- Closes the rear of a welding torch and takes the pull of its hose, so that the electrical connection inside isn't loaded.
- Datum: the torch housing's rear face, positive toward the hose.
- Housing: aluminium, 50 mm outside, internal thread M45 × 1.5, 12 mm deep, then a relief 4 mm long and 45.4 mm in diameter.
- Hose: corrugated, 32 mm outside.
- Clip on the hose: two loose halves, 37.9 mm outside, from +20 to +28 mm. They must be kept closed and stopped from moving toward the hose side.
- Pull: 50 N.
- The cap waits on the hose while the connection is made, then is closed by hand.
- Spatter and dust. 300 a year.

The hose's pull should go from its clip straight into the housing. Inside the cap is a 38 mm room that keeps the two clip halves closed. It ends in a shoulder at +28 mm, and the clip pulls against this. The shoulder has π/4 × (38² − 32.4²) = 310 mm², so 50 N is a light load.

Beyond it, a 32.4 mm bore guides the hose for 21 mm. Its mouth has 1 mm chamfers, so the hose isn't cut when it bends.

The front end has 9 mm of M45 × 1.5 thread, with a 3 mm relief behind it so that the cap closes fully against the housing. The wall in the relief is 2.3 mm.

Outside, the cap matches the housing's 50 mm and tapers to 42 mm at the hose. It is all round, so it is turned from 6061 bar.

The part in FreeCAD (millimetres):

```python
"""Torch cap. The housing's rear face is at z = 128, and the hose leaves toward lower z."""

import FreeCAD as App
import Part
from FreeCAD import Vector

EDGE = 0.3
HOSE_D = 32
TORCH_TOP = 79
TORCH_TAPER = 104
TORCH_SEAM = 128
TORCH_TOP_D = 42
TORCH_D = 50
HOSE_RING_Z = 100
HOSE_RING_D = 38


class Thread:
    """A thread round a piece's own axis, from its open end to its inner one."""
    def __init__(self, male, d, pitch, start, end):
        self.male = male
        self.d = d
        self.pitch = pitch
        self.start = start
        self.end = end


def corners(steps):
    """(radius, 0, z) round a half section that is given as (diameter, z) or (diameter, z, chamfer)."""
    spots, out = [Vector(d / 2, 0, z) for d, z, *_ in steps], []
    for k, (here, step) in enumerate(zip(spots, steps)):
        near = (spots[k - 1], spots[(k + 1) % len(spots)])
        out += [here + (other - here).normalize() * step[2] for other in near] if len(step) > 2 else [here]
    return out


def half_section(steps):
    points = corners(steps)
    return Part.Face(Part.makePolygon(points + points[:1]))


CAP_THREAD = Thread(True, 45, 1.5, TORCH_SEAM + 12, TORCH_SEAM + 3)


def torch_cap_steps():
    t, mouth = CAP_THREAD, HOSE_D + 0.4
    return [(mouth, TORCH_TOP, 1), (TORCH_TOP_D, TORCH_TOP, 1), (TORCH_D - 2.5, (TORCH_TOP + TORCH_TAPER) / 2), (TORCH_D, TORCH_TAPER), (TORCH_D, TORCH_SEAM, EDGE), (t.d - 2.4, TORCH_SEAM),
            (t.d - 2.4, t.end), (t.d, t.end), (t.d, t.start, 1), (HOSE_RING_D, t.start), (HOSE_RING_D, HOSE_RING_Z), (mouth, HOSE_RING_Z)]


result = half_section(torch_cap_steps()).revolve(Vector(0, 0, 0), Vector(0, 0, 1), 360)
Part.show(result)
```
